Design the lower half of a joint that connects two hollow rails end to end, from inside.

- The rails' hollow is 81 mm wide. From the cross bolts' axis it reaches 32.5 down and 41.5 up, with 6 mm chamfers in its corners.
- An M10 bolt crosses each rail 54 mm from its end, and pulls with 20 kN.
- Each bolt draws two 60° cones inward through the side walls. They measure 25 mm at the hollow's wall and 14 at their tips, 9.5 mm further in.
- The cones must press this half down into the lower chamfers of both rails, so that the rails line up, and must also pull their ends together.
- An upper half works against the same cones, above the bolts' axis.
- The joint is opened on site, in wet and grit.
- 240 a year.

The shape is constant along the rail, so it is extruded in 6063-T6 and sawn to 216 mm. Half of that length enters each rail. Only the cone seats are milled.

It fills the hollow with 0.5 mm of play on the flats, but its corner chamfers are cut back less, so that they touch first. Its top stops 1 mm below the bolts' axis, which leaves a gap for the cones to force open. The seats stand 0.05 mm nearer the joint than the rails' holes at each end, so tightening pulls the rails shut.

Two 10 mm legs carry the seats. Without a tie the bolt would bend them inward, so a 6 mm web joins them 7 mm below the axis. With the upper half taking its share over a similar web, 20 kN over 2 × 6 × 40 mm is 42 MPa. A 6 mm back closes the box.

The part in build123d (millimetres):

```python
"""Splice keel."""

import math
from build123d import *

CLEAR = {3: 3.4, 4: 4.5, 5: 5.5, 6: 6.6, 8: 9, 10: 11, 12: 13.5}
BEAM, WEB, WALL = 100, 88, 3.5
DECK = 45
RACK_BED, FLOOR_WALL = 40, 7.5
CAVITY = (WEB / 2 - WALL, FLOOR_WALL - RACK_BED, DECK - WALL)  # half width, floor, roof
CAVITY_CHAMFER = 6  # the splices seat on these
CROSS_BOLT = 54  # from a beam's end
SPLICE_PLAY, SPLICE_SPLIT, SPLICE_LEG, SPLICE_BACK = 0.5, 2, 10, 6
SPLICE_TIE = (7, 6)  # the web between a splice's legs: from the bolt's axis, and thick
JOINT_CONE, CONE_DRAW = (25, 14), 0.05  # 60 degree cones in the rails' webs; their seats lie so much nearer the joint, and draw it shut
X = Vector(1, 0, 0)
Y = Vector(0, 1, 0)
DOWN = (Align.CENTER, Align.CENTER, Align.MAX)


def facing(origin, z):
    """A place whose Z points along z."""
    return Location(Plane(tuple(origin), z_dir=tuple(z)))


def cone_rise(wide, narrow, angle=60):
    """Along the axis."""
    return (wide - narrow) / 2 / math.tan(math.radians(angle / 2))


def cavity(play=0, corner_play=0):
    """The beams' hollow, or what fits in it."""
    half, floor, roof = CAVITY
    with BuildSketch() as room:
        with Locations((0, (floor + roof) / 2)):
            Rectangle(2 * (half - play), roof - floor - 2 * play)
        chamfer(room.vertices(), CAVITY_CHAMFER - 2 * (play - corner_play))
    return room.sketch


def joint_cone_profile():
    """z = 0 is its face, flush with the rail's web."""
    d, tip = JOINT_CONE[0] - 0.04, JOINT_CONE[1]
    return [(tip, -WALL - cone_rise(d, tip)), (d, -WALL), (d, -0.5), (d - 1, 0)]


def cone_seats(xs):
    d = joint_cone_profile()[1][0]
    with Locations(*[facing((x, side * CAVITY[0], 0), Y * side) for x in xs for side in (-1, 1)]):
        Cone(CLEAR[10] / 2 - 0.5, d / 2, cone_rise(d, CLEAR[10] - 1), align=DOWN, mode=Mode.SUBTRACT)


SPLICE_SEATS = (CONE_DRAW - CROSS_BOLT, CROSS_BOLT - CONE_DRAW)


def splice_section(way):
    """The upper (1) or lower (-1) half of a splice. The cones force the two apart into the chamfers of both rails, which lines the rails up.
    A web between the cones' seats closes each half, and takes the bolt's 20 kN (M10 at 40 N m) in plain compression"""
    inside, between, (tie, thick) = abs(CAVITY[2 if way > 0 else 1]) - SPLICE_PLAY - SPLICE_BACK, 2 * (CAVITY[0] - SPLICE_PLAY - SPLICE_LEG), SPLICE_TIE
    with BuildSketch() as section:
        add(cavity(SPLICE_PLAY))
        with Locations((0, way * (inside + tie + thick) / 2)):
            RectangleRounded(between, inside - tie - thick, 4, mode=Mode.SUBTRACT)
        RectangleRounded(between, 2 * tie, 1, mode=Mode.SUBTRACT)
        with Locations((0, way * (SPLICE_SPLIT - BEAM) / 2)):
            Rectangle(BEAM, BEAM, mode=Mode.SUBTRACT)
    return section.sketch


way = -1

with BuildPart() as bar:
    extrude(Plane.YZ * splice_section(way), amount=2 * CROSS_BOLT, dir=X, both=True)
    cone_seats(SPLICE_SEATS)

result = bar.part
```
